Microscope slides lie side by side in shallow seats in an 8 mm thick acetal tray, which rests flat on a metal deck. The seats are 27 mm wide at a pitch of 42 mm. An upright is needed on the land at either side of every seat in the rear row, so that a slide can't be laid down across two places. It stands in a 5.0 mm through hole centred 7.5 mm from the seat's edge, and nothing may project below the tray. A hand may knock it with 10 N sideways at its top. Pipetting needles cross no lower than 60 mm above the tray. It gets wet with buffer and serum and is wiped clean. With nine in each instrument, 1350 are needed a year.

Acetal stands buffer and wiping, and it grows at the same rate as the tray, so a press fit stays tight. The peg is turned from rod.

The body is 6 mm in diameter, which leaves 4.5 mm to the seat on either side for fingers and slides. At 16 mm high it stops a misplaced slide and stays far below the needles. The top edge is rounded by 1.5 mm for hands and cloths.

The spigot is 5.08 mm in diameter, a 0.08 mm press in the hole, and is knurled for grip. Its end is tapered to start straight. It is 7 mm long in the 8 mm tray, so it can't lift the tray off the deck. The 0.5 mm shoulder sets the height. A 10 N knock at 16 mm bends the spigot with 160 / 12.3 = 13 MPa, well within acetal's strength.

The model, in build123d:

```python
"""Tray peg."""

from build123d import *

PEG_H = 16
PEG_SPIGOT = 5
PEG_DEPTH = 7


def turned(*profile):
    """Revolves an outline of (radius, z) about z."""
    with BuildSketch(Plane.XZ) as outline:
        Polygon(*profile, align=None)
    revolve(outline.sketch, Axis.Z)


d = 6
high = PEG_H

s = PEG_SPIGOT / 2 + 0.04
with BuildPart() as pin:
    turned((0, -PEG_DEPTH), (s - 0.4, -PEG_DEPTH), (s, 0.7 - PEG_DEPTH), (s, 0), (d / 2, 0), (d / 2, high), (0, high))
    fillet(pin.edges().filter_by(GeomType.CIRCLE).sort_by(Axis.Z)[-1], 1.5)

result = pin.part
```
